Eight screw heads at the front of a robot's hip need a cover that comes off quickly for service. It sits in a round recess of 30.4 mm in a crowned aluminium cheek, whose surface stands 3.5 mm above the recess's floor at the middle and falls to 1.4 mm at two sides and about to the floor at the top; at the bottom it rises to about 4 mm. Below that floor lies a ring-shaped pocket, 11.5 to 26.9 mm across, with the screws in it; the post in its middle has an M3 thread. The hip's centre is 40.5 mm behind the floor, and everything must stay within 46 mm of it to pass the pelvis. The part bears no load; ten a year.

With no load, the cap only has to close the pocket, look like part of the crown and pass the pelvis. One M3 screw into the post is enough, so a single key opens it.

It is a disc of 30 mm, turned from 6061 bar, with 0.2 mm of play all round in its recess. The middle is 3.5 mm thick, flush with the cheek's crest, and takes the countersunk head whole: its cone is only 1.7 mm deep. Toward the rim the front curves down to 2.2 mm. That follows the crown roughly, though at the two low sides the rim stands 2.2 - 1.4 = 0.8 mm proud, and at the top about 2 mm. At the bottom it lies about 4 - 2.2 = 1.8 mm below the cheek's surface. A round part can't match a surface that falls unevenly, and milling it to fit would mean it had to be clocked at each assembly.

The rim's front edge is the furthest point from the hip's centre: the root of 15 squared + 42.7 squared is 45.3 mm, inside the 46 allowed.

The part in build123d (millimetres):

```python
"""Hip cap."""

import math
from collections import namedtuple
from functools import cache
from build123d import *

Thread = namedtuple("Thread", "pitch clear head key")
THREADS = {1.6: Thread(0.35, 1.8, 3, 1.5), 2: Thread(0.4, 2.4, 3.8, 1.5), 2.5: Thread(0.45, 2.9, 4.5, 2), 3: Thread(0.5, 3.4, 5.5, 2.5), 4: Thread(0.7, 4.5, 7, 3)}
SUNK_HEAD = 2.24  # ISO 10642, times the thread
HIP_CAP_D = 30
HIP_CAP_T = 3.5
WAYS = {sign + name: Vector(way) * (1 if sign == "+" else -1) for sign in "+-" for name, way in zip("XYZ", ((1, 0, 0), (0, 1, 0), (0, 0, 1)))}
ORIGIN = (0, 0)


def plane(axis, level):
    """The sketch plane across an axis; its coordinates are (y, z), (x, z) or (x, y)."""
    return {"X": Plane.YZ.offset(level), "Y": Plane.XZ.offset(-level), "Z": Plane.XY.offset(level)}[axis]


def facing(way, level, at=ORIGIN, turn=0):
    """A place on that plane, with its z pointing the way given."""
    on = plane(way[1], level)
    return Plane(on.from_local_coords(at), x_dir=on.x_dir, z_dir=WAYS[way]).location * Rot(0, 0, turn)


def outline(*corners):
    """A polygon; a third number at a corner rounds it."""
    ends = []
    for k, corner in enumerate(corners):
        p = Vector(corner[:2])
        a, b = ((Vector(corners[(k + step) % len(corners)][:2]) - p).normalized() for step in (-1, 1))
        r, half = corner[2] if len(corner) > 2 else 0, math.radians(a.get_angle(b)) / 2
        ends.append([p + a * (r / math.tan(half)), p + (a + b).normalized() * (r / math.sin(half) - r), p + b * (r / math.tan(half))] if r else [p])
    edges = []
    for here, there in zip(ends, ends[1:] + ends[:1]):
        if len(here) > 1:
            edges.append(Edge.make_three_point_arc(*here))
        if (here[-1] - there[0]).length > 1e-6:
            edges.append(Edge.make_line(here[-1], there[0]))
    return Face(Wire(edges))


def section_of(corners):
    """Half a section from corners (diameter, z); a third number chamfers the corner."""
    points = [Vector(c[0] / 2, c[1]) for c in corners]
    cut = []
    for k, (corner, p) in enumerate(zip(corners, points)):
        cut += [p + (points[(k + step) % len(points)] - p).normalized() * corner[2] for step in (-1, 1)] if len(corner) > 2 else [p]
    return Plane.XZ * Face(Wire.make_polygon(cut))


def sink(places, *corners):
    """Cuts a round tool of that section at each place."""
    tool = Solid.revolve(section_of([(0, corners[0][1]), *corners, *([(0, corners[-1][1])] if corners[-1][0] else [])]), 360, Axis.Z)
    with Locations(*places):
        add(tool, mode=Mode.SUBTRACT)


class Screws(namedtuple("Screws", "kind size length grip seats")):
    """Equal screws. Each seat lies under a head, or level with the top of a countersunk one, z outward; grip is what the screw passes before its thread begins."""

    def moved(self, place):
        return self._replace(seats=[place * seat for seat in self.seats])


def screws(kind, size, length, grip, way, level, points):
    return Screws(kind, size, length, grip, [facing(way, level, at) for at in points])


def clear(pattern, deep=0, through=None):
    """Clearance holes: countersunk for such heads, or counterbored so deep."""
    thread, end = THREADS[pattern.size], -(through or pattern.grip)
    head = SUNK_HEAD * pattern.size if pattern.kind == "Countersunk" else thread.head + 0.5
    cone = (head - thread.clear) / 2 if pattern.kind == "Countersunk" else 0
    sink(pattern.seats, *([(head, deep)] if deep else []), *([(head, 0)] if deep or cone else []), (thread.clear, -cone), (thread.clear, end))


HIP_CAP_SCREW = screws("Countersunk", 3, 8, HIP_CAP_T, "+Z", HIP_CAP_T, [ORIGIN])


@cache
def make_hip_cap():
    with BuildPart() as part:
        revolve(Plane.XZ * outline((0, 0), (HIP_CAP_D / 2, 0), (HIP_CAP_D / 2, HIP_CAP_T - 1.3), (8, HIP_CAP_T, 40), (0, HIP_CAP_T)), Axis.Z)
        clear(HIP_CAP_SCREW)
    return part.part


result = make_hip_cap()
```
